- Job: hold the lower suspension plate of a balancing spindle parallel to the upper one and 100 mm below it.
- Datum: spindle axis; z = 0 at the upper plate's underside, z upward.
- Upper plate: flat at z = 0. Lower plate: flat at z = -100, 200 mm across. Each has six 6.6 mm holes on a 186 mm circle, the first 30° from +x. M6 screws reach 12 mm past the upper face and 10 mm past the lower.
- Slots and sprung parts of both plates lie within 170 mm diameter and must stay free.
- A 9.7 mm air nipple on the sprung spindle passes outward along -x at z = -50 and must touch nothing.
- The deck opening round it is 206 mm wide.
- Load: 1.5 kN sideways at the lower plate while drilling.
- Dry, some dust. 12 a year.

The two plates must stay parallel, so I want one closed ring with both end faces turned true to each other. C45 hollow bar gives that with little waste, and it is blackened against rust.

The outside is 200 mm, the lower plate's own diameter, which leaves 3 mm a side in the deck opening. The 172 mm bore stays outside the slots. The wall is then 14 mm, and an M6 thread on the 186 mm circle has 4 mm of steel on each side.

Six threads enter from each end, 18 mm deep, more than either set of screws needs. Through bolts would have to clamp both plates at once; separate threads let the lower plate be centred and screwed on last.

One 24 mm hole at mid-height lets the air nipple out with 7 mm all round, so the sprung spindle never touches the fixed tube.

The model, in build123d:

```python
"""Spacer tube. Here z = 0 is its lower end; the brief's datum, the upper plate's underside, lies at z = 100."""

import math
from collections import namedtuple
from build123d import *

X = Vector(1, 0, 0)
Z = Vector(0, 0, 1)
CUT = Mode.SUBTRACT
Chamfer = namedtuple("Chamfer", "size")
C05 = Chamfer(0.5)


def at(origin, z=Z, x=None):
    """The place whose z axis, and if it matters x axis, point as given."""
    return Location(Plane(origin, x_dir=x, z_dir=z))


def raised(points, z):
    return [(x, y, z) for x, y, _ in points]


def ring(d, count, z, start=0, centre=(0, 0)):
    turns = [math.radians(start + 360 * k / count) for k in range(count)]
    return [(centre[0] + d / 2 * math.cos(a), centre[1] + d / 2 * math.sin(a), z) for a in turns]


def rods(d, starts, way, length, mode=Mode.ADD):
    with Locations(*[at(start, way) for start in starts]):
        Cylinder(d / 2, length, align=(Align.CENTER, Align.CENTER, Align.MIN), mode=mode)


def drill(d, starts, way, depth):
    rods(d, starts, way, depth, CUT)


def outline(*corners):
    """A sketch through corners (u, v), (u, v, radius) or (u, v, chamfer)."""
    with BuildSketch() as sketch:
        Polygon(*[corner[:2] for corner in corners], align=None)
        for u, v, edge in (corner for corner in corners if len(corner) == 3):
            vertex = sketch.vertices().sort_by_distance((u, v, 0))[0]
            if isinstance(edge, Chamfer):
                chamfer(vertex, edge.size)
            else:
                fillet(vertex, edge)
    return sketch.sketch


def turned(*corners, mode=Mode.ADD):
    """Revolves corners (diameter, z), with a radius or chamfer as a third value, about z."""
    revolve(Plane.XZ * outline(*[(corner[0] / 2, *corner[1:]) for corner in corners]), Axis.Z, mode=mode)


SPACER_D, SPACER_BORE, SPACER_L, SPACER_BOLTS = 200, 172, 100, ring(186, 6, 0, 30)
AIR_Z = -50

with BuildPart() as tube:
    turned((SPACER_BORE, 0), (SPACER_D, 0, C05), (SPACER_D, SPACER_L, C05), (SPACER_BORE, SPACER_L))
    drill(6, SPACER_BOLTS + raised(SPACER_BOLTS, SPACER_L - 18), Z, 18)
    drill(24, [(0, 0, SPACER_L + AIR_Z)], -X, SPACER_D)

result = tube.part
```
